The job is to clamp the inner ring of a thin ball bearing to a robot's turntable. The bearing measures 50.8 x 63.5 x 6.35 mm; the joint carries 35 N and 2.2 N m of tipping moment. One is needed for each robot, ten a year.

Taking the bearing's lower face as zero:

- the turntable's shoulder, 54 mm across, bears on the ring's upper face at +6.35 mm;
- a boss of the turntable, 45.9 mm across, reaches down to +2.2 mm. It has four M3 threads on a 39 mm circle at 45, 135, 225 and 315°;
- a fixed hub, 29.2 mm across, stands on the axis through the whole height;
- a fixed plate with a 60.5 mm hole surrounds the space below the bearing;
- a spring strip lies at -2 mm and must not be touched.

The clamp must grip the ring without play, and come apart from below.

All the clamping force has to go through the bearing's ring. So the sleeve stops short of everything else: its rim is 0.2 mm below the turntable, and its floor 0.2 mm below the boss. Only its lip, 54 mm across and 1.2 mm thick, presses on the ring.

The seat is 50.79 mm, a close sliding fit in the ring. It is turned in one chucking with the 46 mm recess for the boss and the 30 mm bore, which clears the hub by 0.4 mm. Steel suits the thin sections: the wall round the recess is 2.4 mm and the floor, lip included, 3.2 mm. It is blackened.

Below the lip, 0.8 mm remains to the spring strip, too little for any screw head. The four M3 screws are therefore countersunk flush into the floor.

The part in FreeCAD (millimetres):

```python
"""Bearing sleeve. Its screws clamp the inner ring between its lip and the turntable's shoulder."""

import math

import FreeCAD as App
import Part
from FreeCAD import Vector

M3_CLEAR = 3.4
EDGE = 0.4
RACE_BORE = 50.8
RACE_WIDE = 6.35
LIP = 1.2
INNER_LIP_D = 54
CLAMP_GAP = 0.2
SLEEVE_SEAT, SLEEVE_BORE, SLEEVE_RECESS, SLEEVE_FLOOR, SLEEVE_CIRCLE, SLEEVE_SINK = RACE_BORE - 0.01, 30, 46, 2, 39, 6.72
SLEEVE_TOP = RACE_WIDE - CLAMP_GAP
SLEEVE_PLACES = [
    Vector(SLEEVE_CIRCLE / 2 * math.cos(math.radians(a)), SLEEVE_CIRCLE / 2 * math.sin(math.radians(a)), -LIP)
    for a in (45, 135, 225, 315)
]

sleeve = Part.makeCylinder(INNER_LIP_D / 2, LIP, Vector(0, 0, -LIP))
sleeve = sleeve.fuse(Part.makeCylinder(SLEEVE_SEAT / 2, SLEEVE_TOP))
sleeve = sleeve.cut(Part.makeCylinder(SLEEVE_BORE / 2, LIP + RACE_WIDE + 2, Vector(0, 0, -LIP - 1)))
sleeve = sleeve.cut(Part.makeCylinder(SLEEVE_RECESS / 2, RACE_WIDE, Vector(0, 0, SLEEVE_FLOOR)))
sleeve = sleeve.removeSplitter()

rims = [e for e in sleeve.Edges if isinstance(e.Curve, Part.Circle)]
top_rims = [e for e in rims if abs(e.CenterOfMass.z - SLEEVE_TOP) < 1e-4]
bore_rim = [
    e for e in rims
    if abs(e.CenterOfMass.z - SLEEVE_FLOOR) < 1e-4 and abs(e.Curve.Radius - SLEEVE_BORE / 2) < 1e-4
]
sleeve = sleeve.makeChamfer(EDGE, top_rims + bore_rim)

sink_depth = (SLEEVE_SINK - M3_CLEAR) / 2
for place in SLEEVE_PLACES:
    sleeve = sleeve.cut(Part.makeCone(SLEEVE_SINK / 2, M3_CLEAR / 2, sink_depth, place))
    sleeve = sleeve.cut(Part.makeCylinder(M3_CLEAR / 2, RACE_WIDE, place))

result = sleeve
Part.show(result)
```
